This is the top of a router's vertical axis: it holds two guide rods, the lead screw's bearings and the motor. 300 a year.

Datum is the screw's axis, mm, y away from the tower. The tower's plate is at y = -63, with M8 screws at x = ±24 and M4 at ±36, 5 lower. Two uprights leave 98.7 between them from y = -63 to -21.7.

The rods, 20 h6, stand at x = ±45, y = 0, and must be parallel with those in a foot block below. The screw runs in two 608 bearings (22 x 7), clamped by a retainer with M4 screws at x = ±17, and thrusts 700 N either way. The motor stands above on spacers, four M5 on a 47.14 square. A buffer with an M6 stud hangs below at y = 30. A switch bracket takes M6 at x = 26 and 46, y = 52.

Everything here depends on three parallel bores, so it is one 20 mm block of 6061-T6, with rod holes and bearing seat finished in one set-up. The rod holes are H7, placed within 0.025 mm, because rods out of parallel would bind the slide.

The outline is a T. An 84 mm stem passes between the uprights, and beyond them it widens to 124 mm, which leaves 7 mm of metal outside each rod for an M5 set screw.

The bearing seat is 22 mm H7 wide and 13.7 mm deep, 0.3 mm less than the pair. Each bearing may be 0.12 mm narrower than its 7 mm, so the depth must keep to +0/-0.1 mm: then even the narrowest pair stands 0.06 mm proud, and the retainer really clamps them. Below is a ledge with an 18 mm hole. Downward thrust of 700 N presses on its 2 mm ring with 5.6 MPa; upward thrust goes to the retainer.

Threads for tower, motor and switch are blind, tapped into the solid.

CAD program (CadQuery, mm):

```python
"""Head block."""

import cadquery as cq

X, Y, Z = cq.Vector(1, 0, 0), cq.Vector(0, 1, 0), cq.Vector(0, 0, 1)
BOTH = (-1, 1)
PITCH = {4: 0.7, 5: 0.8, 6: 1, 8: 1.25, 10: 1.5, 12: 1}  # M12 x 1 is the thread of the home switches


class Bore:
    """A hole from its mouth inward; depth is that of the full diameter, or of the thread."""

    def __init__(self, at, along, d, depth, kind="drill", blind=False, sink=0):
        self.at = at
        self.along = along
        self.d = d
        self.depth = depth
        self.kind = kind  # drill, ream or tap
        self.blind = blind
        self.sink = sink


class Plate:
    """A flat piece: corners (x, y, radius) and bores, about its middle plane."""

    def __init__(self, thick, corners, bores=()):
        self.thick = thick
        self.corners = corners
        self.bores = bores


def symmetric(right_half):
    return right_half + [(-x, *rest) for x, *rest in reversed(right_half)]


def square_of(side, x=0, y=0):
    return [(x + i * side / 2, y + j * side / 2) for i in BOTH for j in BOTH]


LEAD_IN = 0.8  # on the diameter, at the mouths of seats and the ends of rods
B608 = (8, 12.5, 22, 7)
BEARING_D, BEARING_W = B608[2:]
TOWER_Y = 110
BLOCK_T = 20
BLOCK_SCREW_X = 24
SMALL_SCREW_X = 36
SMALL_SCREW_Z = -5
SCREW_Y, ROD_X, ROD_D, STEM_X, EAR_X = 173, 45, 20, 42, 62  # the rods are h6 shafting, as ball bushings ask
NEMA23_HOLES = 47.14
RETAINER_SCREW, BEARING_LEDGE, NIP = 17, 18, 0.3  # the bearings stand proud, so that the retainer clamps them
HEAD_BACK = 52
Z_SWITCH_X = 36
Z_BRACKET_SCREW = 10
SLIDE_T = 40
BACK_T = 20
BACK_Y = SLIDE_T / 2 + BACK_T / 2
STEM = [(STEM_X, TOWER_Y - SCREW_Y, 1), (STEM_X, -15, 7), (EAR_X, -15, 4)]
ROD_BORES = ([Bore((s * ROD_X, 0, BLOCK_T / 2), -Z, ROD_D, BLOCK_T, "ream") for s in BOTH]
             + [Bore((s * EAR_X, 0, 0), X * -s, 5, 8, "tap") for s in BOTH]
             + [Bore((s * BLOCK_SCREW_X, TOWER_Y - SCREW_Y, 0), Y, 8, 16, "tap", True) for s in BOTH]
             + [Bore((s * SMALL_SCREW_X, TOWER_Y - SCREW_Y, SMALL_SCREW_Z), Y, 4, 8.5, "tap", True) for s in BOTH])
HEAD_BLOCK = Plate(BLOCK_T, symmetric(STEM + [(EAR_X, HEAD_BACK, 4)]), bores=ROD_BORES + [
    Bore((0, 0, BLOCK_T / 2), -Z, BEARING_LEDGE, BLOCK_T),
    Bore((0, BACK_Y, BLOCK_T / 2), -Z, 6, BLOCK_T, "tap"),
    *[Bore((Z_SWITCH_X + s * Z_BRACKET_SCREW, HEAD_BACK, 0), -Y, 6, 13, "tap", True) for s in BOTH],
    *[Bore((s * RETAINER_SCREW, 0, BLOCK_T / 2), -Z, 4, 8.5, "tap", True) for s in BOTH],
    *[Bore((x, y, BLOCK_T / 2), -Z, 5, 11.5, "tap", True) for x, y in square_of(NEMA23_HOLES)]])


def core_depth(hole):
    """How deep the tap drill's full diameter goes."""
    return hole.depth + 1.6 * PITCH[hole.d]


def drill(body, bores):
    for hole in bores:
        r = hole.d / 2
        side = [(hole.sink / 2, 0), (r, hole.sink / 2 - r)] if hole.sink else [(r, 0)]
        side += [(r, hole.depth), (0, hole.depth)]
        if hole.blind and hole.kind == "tap":
            core = r - PITCH[hole.d] / 2
            side[-1:] = [(core, hole.depth), (core, core_depth(hole)), (0, core_depth(hole) + 0.6 * core)]
        cutter = cq.Workplane("XZ").polyline([(0, 0)] + side).close().revolve(360, (0, 0, 0), (0, 1, 0))
        place = cq.Location(cq.Plane(origin=hole.at, normal=hole.along))
        body = body.cut(cq.Workplane(obj=cutter.val().moved(place)))
    return body


def flat_piece(plate):
    body = (cq.Workplane("XY").workplane(offset=-plate.thick / 2)
            .polyline([c[:2] for c in plate.corners]).close()
            .extrude(plate.thick))
    for x, y, radius in plate.corners:
        body = body.edges(cq.selectors.NearestToPointSelector((x, y, 0))).fillet(radius)
    return drill(body, plate.bores)


result = drill(flat_piece(HEAD_BLOCK), [
    Bore((0, 0, BLOCK_T / 2), -Z, BEARING_D, 2 * BEARING_W - NIP, sink=BEARING_D + LEAD_IN)])  # seat of two 608 bearings
```
